Design the on-off knob of an underwater vacuum. It carries a magnet past a reed switch behind the housing's closed wall, so nothing passes through. Wet hands turn it 90 degrees from off to on, clockwise as the user faces it; it must stay where it is left and survive 1 N·m against its stop.

Everything is measured from the housing's rear face and the knob's axis:

- a post, 6 mm across and 12 mm high, with a 7.8 mm step at its foot, 1.9 mm high;
- an O-ring, 5.8 x 1.5 mm, already on the post beyond the step, as the knob's friction;
- a 9 mm washer, 0.8 mm thick, screwed onto the post's end;
- a stop block below the axis, 6 mm wide, from 6.2 to 10.2 mm radius, 3 mm high;
- a magnet, 5 x 5 mm, at 8 mm radius, straight up when off, as near the wall as possible.

The knob lives in sun and chlorine. Quantity: 50,000 a year.

Friction, stop and magnet all sit inside one hollow ASA moulding that pushes onto the post from behind.

The hub's bore is 6.2 mm. An 8.3 mm seat squeezes the O-ring by about 22% and holds the knob in place. Its mouth opens at 18 degrees to 9.3 mm, wider than the ring on its post, so the ring slides in without being cut. The hub's shoulder lies 11.5 mm deep. With a 0.3 mm gap to the wall, that leaves 0.2 mm of play under the washer, which sits in a recess with the screw.

The magnet's pocket opens toward the wall, so the magnet is 0.3 mm from it. Two ribs from hub to skirt meet the stop block at off and on. At 1 N·m each takes 122 N (1 N·m / 8.2 mm), so they run the knob's full inner height; this load still needs a test. The outside tapers from 27 to about 22 mm over 18 mm.

The part in FreeCAD (millimetres):

```python
"""Switch knob. Stands on z = 0, its open side toward the housing, whose rear face is at z = -0.3; +X points up when off."""

import math
import FreeCAD as App
import Part
from FreeCAD import Vector

Z = Vector(0, 0, 1)
KNOB_R, KNOB_TOP_R, KNOB_H, KNOB_GAP, KNOB_TURN = 13.5, 11, 18, 0.3, 90
POST_D, POST_H, MAGNET_R, MAGNET_D, MAGNET_H, STOP_W = 6, 12, 8, 5, 5, 6
KNOB_SHOULDER = POST_H - KNOB_GAP - 0.2
KNOB_BORE_R = 4.15
KNOB_LEAD_L = 1.6
KNOB_LEAD = 18
KNOB_GLAND_L = 2


def outline(points):
    """A closed face of (along, radius) points in the XZ plane; one given as (along, radius, rounding) is a rounded corner."""
    places = [Vector(point[1], 0, point[0]) for point in points]
    corners = []
    for k, at in enumerate(places):
        if len(points[k]) == 3:
            radius = points[k][2]
            back = (places[k - 1] - at).normalize()
            ahead = (places[(k + 1) % len(places)] - at).normalize()
            half = back.getAngle(ahead) / 2
            length = radius / math.tan(half)
            middle = at + (back + ahead).normalize() * (radius / math.sin(half) - radius)
            corners.append([at + back * length, middle, at + ahead * length])
        else:
            corners.append([at])
    edges = []
    for k, corner in enumerate(corners):
        edges.append(Part.LineSegment(corners[k - 1][-1], corner[0]).toShape())
        if len(corner) == 3:
            edges.append(Part.Arc(*corner).toShape())
    return Part.Face(Part.Wire(edges))


def turn(points):
    """Revolves (along, radius) points about the Z axis."""
    return outline(points).revolve(Vector(0, 0, 0), Z, 360)


def pad(us, vs, height, draft=1.5):
    """A drafted block that hangs from z = height and narrows toward z = 0."""
    lean = height * math.tan(math.radians(draft))
    (u0, u1), (v0, v1) = sorted(us), sorted(vs)
    wires = []
    for z, s in ((0, lean), (height, 0)):
        wires.append(Part.makePolygon([
            Vector(u0 + s, v0 + s, z), Vector(u1 - s, v0 + s, z),
            Vector(u1 - s, v1 - s, z), Vector(u0 + s, v1 - s, z),
            Vector(u0 + s, v0 + s, z)]))
    return Part.makeLoft(wires, True, True)


shoulder, bore, gland = KNOB_SHOULDER, POST_D / 2 + 0.1, KNOB_LEAD_L + KNOB_GLAND_L
mouth = KNOB_BORE_R + KNOB_LEAD_L * math.tan(math.radians(KNOB_LEAD))  # wider than the free O-ring
knob = turn([(0, KNOB_R - 1.8), (0, KNOB_R), (KNOB_H - 1, KNOB_TOP_R + 0.2), (KNOB_H, KNOB_TOP_R - 0.8), (KNOB_H, 5), (shoulder, 4.8), (shoulder, bore),
             (gland, bore + 0.1), (gland, KNOB_BORE_R - 0.02), (KNOB_LEAD_L, KNOB_BORE_R, 1), (0, mouth, 0.2), (0, 5.5), (shoulder - 2, 5.6), (shoulder - 0.5, 6.4), (KNOB_H - 2, 6.6),
             (KNOB_H - 2, KNOB_TOP_R - 1.4)])

# The magnet's pocket, and two ribs from hub to skirt that meet the housing's stop at off and on
pocket = Part.makeCone(MAGNET_D / 2 + 1.3, MAGNET_D / 2 + 1.5, KNOB_H - 1.5, Vector(MAGNET_R, 0, 0))
for angle, side in ((180, -1), (180 + KNOB_TURN, 1)):
    rib = pad((0, KNOB_R), (side * (STOP_W / 2 - 0.1), side * (STOP_W / 2 + 2.2)), KNOB_H - 1.5, draft=0.6)
    pocket = pocket.fuse(rib.rotated(Vector(0, 0, 0), Z, angle))
pocket = pocket.common(Part.makeCone(KNOB_R - 0.5, KNOB_TOP_R - 0.5, KNOB_H - 1.5))
pocket = pocket.cut(Part.makeCylinder(5, KNOB_H))

knob = knob.fuse(pocket).removeSplitter()
knob = knob.cut(Part.makeCylinder(MAGNET_D / 2 + 0.05, MAGNET_H, Vector(MAGNET_R, 0, 0)))
knob = knob.cut(Part.makeCone(MAGNET_D / 2 - 0.6, MAGNET_D / 2 - 1, KNOB_H - MAGNET_H - 3.5, Vector(MAGNET_R, 0, MAGNET_H)))
knob = knob.cut(Part.makeCone(4.85, 5.05, KNOB_H - shoulder, Vector(0, 0, shoulder)))

result = knob.removeSplitter()
Part.show(result)
```
